Cooling water, 3 L/min at up to 6 bar, has to take heat out of the oil under a pump's timing gears, inside an evacuated cover. Heights are taken from the shafts, which lie 51 mm to either side of the pump's middle, and depths from the cover's joint: the water enters and leaves through two upright sockets of 10.1 mm bore, 40 mm to either side of the middle and 57 mm deep, with floors 114 mm and rims 100 mm below the shafts, and the oil stands about 54 mm below them. A 150 mm splash disc turns on one shaft at a depth of 36 to 38 mm, the cover's wall keeps at least 100 mm from each shaft down to a depth of 62 mm, and 800 pumps are built a year.

The coil must stay under the oil and out of the disc's way. I lay it level, 81 mm below the shafts, so the top of the 10 mm tube is 22 mm under the oil's surface.

From each socket the tube rises, turns outward, makes a half turn near the cover's side and joins the other half in one long run. The runs lie 17 and 57 mm deep. In depth, the disc turns midway between them, 14 mm from either. The loop gives some 370 mm of tube in the oil's path without a joint.

All four bends have a 20 mm radius, so one bending tool makes them. Each end keeps 13 mm straight in its 14 mm socket.

Soft copper conducts heat well, bends easily and brazes to the sockets. With a 1 mm wall the bore is 8 mm, and 3 L/min through 50 mm² flows at 1 m/s. At 6 bar in the water and a vacuum round the tube, the wall holds 7 bar and sees 0.7 × 10 / 2 = 3.5 MPa.

The model, in FreeCAD:

```python
"""Gear coil."""

import FreeCAD as App
import Part
from FreeCAD import Vector
from math import cos, tan

SUMP_DEPTH = 120
COIL_D, COIL_BEND_R, COIL_HEIGHT, COIL_SOCKET, TUBE_WALL = 10, 20, -81, 6, 1
GEAR_COIL_ENDS = [(-40, 57), (40, 57)]
GEAR_COIL_TURN = 77


def bent_path(corners, radius):
    """Straights and bends through the corner points; a fourth number is that corner's own radius."""
    points = [Vector(*p[:3]) for p in corners]
    edges = []
    here = points[0]
    for before, corner, after, given in zip(points, points[1:], points[2:], corners[1:]):
        way_in, way_out = (corner - before).normalize(), (after - corner).normalize()
        half_angle = way_in.getAngle(way_out) / 2
        bend_r = (*given, radius)[3]
        setback = bend_r * tan(half_angle)
        start, end = corner - way_in * setback, corner + way_out * setback
        middle = corner + (way_out - way_in).normalize() * (bend_r / cos(half_angle) - bend_r)
        edges.append(Part.LineSegment(here, start).toShape())
        edges.append(Part.Arc(start, middle, end).toShape())
        here = end
    edges.append(Part.LineSegment(here, points[-1]).toShape())
    return edges


def gear_coil_path():
    """Up from one coil end, once round under the gears, and down to the other."""
    x, z = GEAR_COIL_ENDS[1]
    leg = [(x, COIL_SOCKET - SUMP_DEPTH, z), (x, COIL_HEIGHT, z), (GEAR_COIL_TURN, COIL_HEIGHT, z)]
    first, last = bent_path([(-x, y, z) for x, y, z in leg], COIL_BEND_R), bent_path(leg[::-1], COIL_BEND_R)
    (a, b, c), (f, e, d) = [
        (
            Vector(side * GEAR_COIL_TURN, COIL_HEIGHT, z),
            Vector(side * (GEAR_COIL_TURN + COIL_BEND_R), COIL_HEIGHT, z - COIL_BEND_R),
            Vector(side * GEAR_COIL_TURN, COIL_HEIGHT, z - 2 * COIL_BEND_R),
        )
        for side in (-1, 1)
    ]
    out, back = Part.Arc(a, b, c).toShape(), Part.Arc(d, e, f).toShape()
    across = Part.LineSegment(c, d).toShape()
    return Part.Wire([*first, out, across, back, *last])


path = gear_coil_path()
d = COIL_D

x, z = GEAR_COIL_ENDS[0]
start = Vector(x, COIL_SOCKET - SUMP_DEPTH, z)
outer, inner = [
    path.makePipeShell([Part.Wire(Part.Circle(start, Vector(0, 1, 0), r).toShape())], True, False)
    for r in (d / 2, d / 2 - TUBE_WALL)
]
tube = outer.cut(inner)

result = tube
Part.show(result)
```
